- Back half of a round LED lamp on a mine robot. It carries the LED, cools it and closes the lamp from behind. 36 a year, three per robot.
- Datum: the lamp's axis and the rear face of the sheet that it sits against. The sheet is 2 mm thick in two places and 3 mm in the third.
- The sheet has a 28.5 mm hole in the middle and four 3.4 mm holes on a 46 mm circle. M3 screws from the front reach 5.2 to 6.2 mm past the datum.
- LED module: 9 W, 25 mm across, on a 19 mm seat, facing forward through the hole.
- The lead leaves rearward through an M8 x 1.25 gland, 11 mm off the axis. It is 4 mm thick, and between LED and gland it lies in a silicone sleeve 5 mm across and 15 mm long.
- Room behind the sheet: 27 mm to a wall, which has a 16 mm hole opposite the gland.
- Water and grit must not pass between body and sheet.

Cooling and sealing shape this piece. It is turned from 6061, which conducts well and needs no tooling for 36 a year.

The body is 54 mm across and 20 mm deep, so it covers the screw circle and leaves 7 mm to the wall. A 28 mm boss stands 1 mm into the sheet's hole; it centres the body and carries the LED. Two grooves, 2.5 mm wide and 9 mm deep, raise the outer surface from about 57 to 105 cm². The flat front also passes heat into the sheet. The LED's temperature is still to be tested.

The grooves stay behind the four M3 threads, which are 7.5 mm deep. Their 36 mm core leaves 3 mm of metal round the gland's thread.

A face groove 1.2 mm deep takes an O-ring of 1.5 mm cord inside the screw circle. That squeezes it by a fifth while metal still meets metal.

The part in FreeCAD (millimetres):

```python
"""Lamp body. z points forward; the datum, the sheet's rear face, is at z = -2."""

import FreeCAD as App
import Part
from FreeCAD import Vector

PANEL_T = 2
LAMP_PCD = 46
LAMP_BOSS = 28
LAMP_BODY_D, LAMP_BODY_L, LAMP_LEAD_X, LAMP_SLEEVE = 54, 22, 11, (4, 5, 15)
PITCH = {2.5: 0.45, 3: 0.5, 4: 0.7, 5: 0.8, 6: 1, 8: 1.25, 10: 1.5, 12: 1.75, 16: 2}
FLIP = App.Rotation(Vector(1, 0, 0), 180)


def outline(points):
    """A face through points (x, z); a third number chamfers that corner."""
    corners = [Vector(p[0], 0, p[1]) for p in points]
    vertices = []
    for i, p in enumerate(points):
        corner = corners[i]
        if len(p) > 2:
            for neighbour in (corners[i - 1], corners[(i + 1) % len(corners)]):
                direction = (neighbour - corner).normalize()
                vertices.append(corner + direction * p[2])
        else:
            vertices.append(corner)
    return Part.Face(Part.makePolygon(vertices + vertices[:1]))


def turn(profile):
    """Revolves a profile of (diameter, z) about the z axis."""
    face = outline([(d / 2, *rest) for d, *rest in profile])
    return face.revolve(Vector(0, 0, 0), Vector(0, 0, 1), 360)


def tapped(place, thread, depth):
    """The tool for a blind tapped hole. The place lies on the face, with its z pointing out of it."""
    pitch = PITCH[thread]
    drill_d = round(thread - pitch, 2)
    drill_depth = depth + 3 * pitch
    tool = turn([(0, 0), (thread, 0), (thread, -depth), (drill_d, -depth),
                 (drill_d, -drill_depth), (0, -drill_depth - 0.3 * drill_d)])
    return tool.transformed(place.toMatrix())


def bolt_circle(d, count, z, start=0):
    places = []
    for k in range(count):
        turned = App.Rotation(Vector(0, 0, 1), start + 360 * k / count)
        places.append(App.Placement(turned.multVec(Vector(d / 2, 0, z)), turned))
    return places


LAMP_SEAL = (33.5, 1.5)  # the O-ring's bore and cord
LENS_Z, LAMP_GROOVE_W = 1.2, 2
LAMP_GLAND = App.Placement(Vector(LAMP_LEAD_X, 0, -LAMP_BODY_L), FLIP)
LAMP_SCREWS = bolt_circle(LAMP_PCD, 4, -PANEL_T, start=45)
LAMP_FIN_ZS, LAMP_FIN_GAP, LAMP_CORE = (-20.5, -16), 2.5, 36


def lamp_body_profile():
    fins = [p for z in LAMP_FIN_ZS for p in ((LAMP_BODY_D, z), (LAMP_CORE, z), (LAMP_CORE, z + LAMP_FIN_GAP), (LAMP_BODY_D, z + LAMP_FIN_GAP))]
    return [(0, -LAMP_BODY_L), (LAMP_BODY_D, -LAMP_BODY_L, 0.3), *fins, (LAMP_BODY_D, -PANEL_T, 0.3), (LAMP_BOSS, -PANEL_T), (LAMP_BOSS, -1, 0.3), (0, -1)]


def lamp_body_holes():
    lead = Part.makeCylinder((LAMP_SLEEVE[1] + 0.1) / 2, LAMP_BODY_L - 1, Vector(LAMP_LEAD_X, 0, -LAMP_BODY_L))
    return [tapped(place, 3, 7.5) for place in LAMP_SCREWS] + [lead, tapped(LAMP_GLAND, 8, 8)]


body = turn(lamp_body_profile())

groove_z = -PANEL_T - LENS_Z
groove = Part.makeCylinder((sum(LAMP_SEAL) + LAMP_GROOVE_W) / 2, -groove_z, Vector(0, 0, groove_z))
groove = groove.cut(Part.makeCylinder((sum(LAMP_SEAL) - LAMP_GROOVE_W) / 2, -groove_z, Vector(0, 0, groove_z)))
body = body.cut(groove)

for hole in lamp_body_holes():
    body = body.cut(hole)

result = body
Part.show(result)
```
